- Holds the ceramic ferrule of a fibre-optic plug and lets it float on a spring. Sizes in mm from the hub's front face.
- Ferrule: 2.499 across, its flat rear end 2.3 behind the face. It must never come loose or turn.
- Fibre: enters from the rear, 0.9 over its buffer, 0.125 bare; glued with heat-cured epoxy.
- Housing: guide bore 4.7, with a stop face round a 3.0 hole. Two opposite teeth, 1.3 round on radius 2.5, run 3.0 back from the stop.
- Spring: 3.9 outside, 2.8 inside, bears 3.2 behind the face with 8.5 to 13.8 N.
- Travel: 2.0 back, onto a rim 4.1 to 4.8 across. The spring's pocket ends 11.7 behind the face, with the hub at rest.
- Indoors, -20 to +70 °C.
- 1,000,000 needed a year.

A press fit on ceramic that must survive a hot glue cure calls for metal. Free-cutting C360 brass turns quickly from bar and is then nickel-plated.

The seat is 2.485 mm, a 0.014 mm press, with a flat floor at 2.3 mm that sets the tip's position. Seat and flange are cut in one chucking, so they run true to each other. Behind the seat, a 1.6 mm well holds spare epoxy. The buffer's bore is 1.0 mm and opens at the rear in a 2.0 mm funnel that leads the thin glass in.

The 4.5 mm flange slides in the guide with 0.2 mm of play. Four 1.5 mm key slots take the two teeth, so the hub fits at any quarter turn; 0.5 mm of wall remains between slot and seat. The 2.6 mm stem centres the spring and ends at 7.4 mm, well short of the pocket's floor at full travel.

CAD program (OpenSCAD, mm):

```openscad
// Hub.

$fn = 96;

FERRULE_Z = -2.0;
FERRULE_L = 10.5;
HUB_Z = 6.2;
HUB_L = 7.4;
HUB_CHAMFER = 0.2;
HUB_BORE = 1.0;
HUB_FUNNEL_D = 2.0;
FLANGE_D = 4.5;
FLANGE_L = 3.2;
STEM_D = 2.6;
SEAT_D = 2.485;
SEAT_L = FERRULE_Z + FERRULE_L - HUB_Z;  // press fit; its floor sets the ferrule's tip 8.2 ahead of the hub's front face
WELL_D = 1.6;
WELL_L = SEAT_L + 0.5;  // room for epoxy behind the ferrule
NOTCH_D = 1.5;
NOTCH_R = 2.5;
NOTCHES = 4;

eps = 0.01;

// A solid of revolution about z, from [diameter, z] corners.
module turned(outline) {
    rotate_extrude()
        polygon([for (p = outline) [p[0] / 2, p[1]]]);
}

// How far a drill's 118 degree cone runs on.
function drill_point(d) = d / 2 / tan(59);

difference() {
    turned([
        [0, 0],
        [FLANGE_D - 2 * HUB_CHAMFER, 0],
        [FLANGE_D, HUB_CHAMFER],
        [FLANGE_D, FLANGE_L],
        [STEM_D, FLANGE_L],
        [STEM_D, HUB_L],
        [0, HUB_L]
    ]);

    turned([
        [0, -eps],
        [SEAT_D + HUB_CHAMFER, -eps],
        [SEAT_D + HUB_CHAMFER, 0],
        [SEAT_D, HUB_CHAMFER / 2],
        [SEAT_D, SEAT_L],
        [WELL_D, SEAT_L],
        [WELL_D, WELL_L],
        [0, WELL_L + drill_point(WELL_D)]
    ]);

    // the buffer's bore, with a funnel for the glass
    turned([
        [0, WELL_L],
        [HUB_BORE, WELL_L],
        [HUB_BORE, HUB_L - (HUB_FUNNEL_D - HUB_BORE) / 2],
        [HUB_FUNNEL_D, HUB_L],
        [HUB_FUNNEL_D, HUB_L + eps],
        [0, HUB_L + eps]
    ]);

    // key slots: the hub goes in at any quarter turn
    for (i = [0 : NOTCHES - 1])
        rotate([0, 0, i * 360 / NOTCHES])
            translate([NOTCH_R, 0, -eps])
                cylinder(d = NOTCH_D, h = FLANGE_L + 2 * eps);
}
```
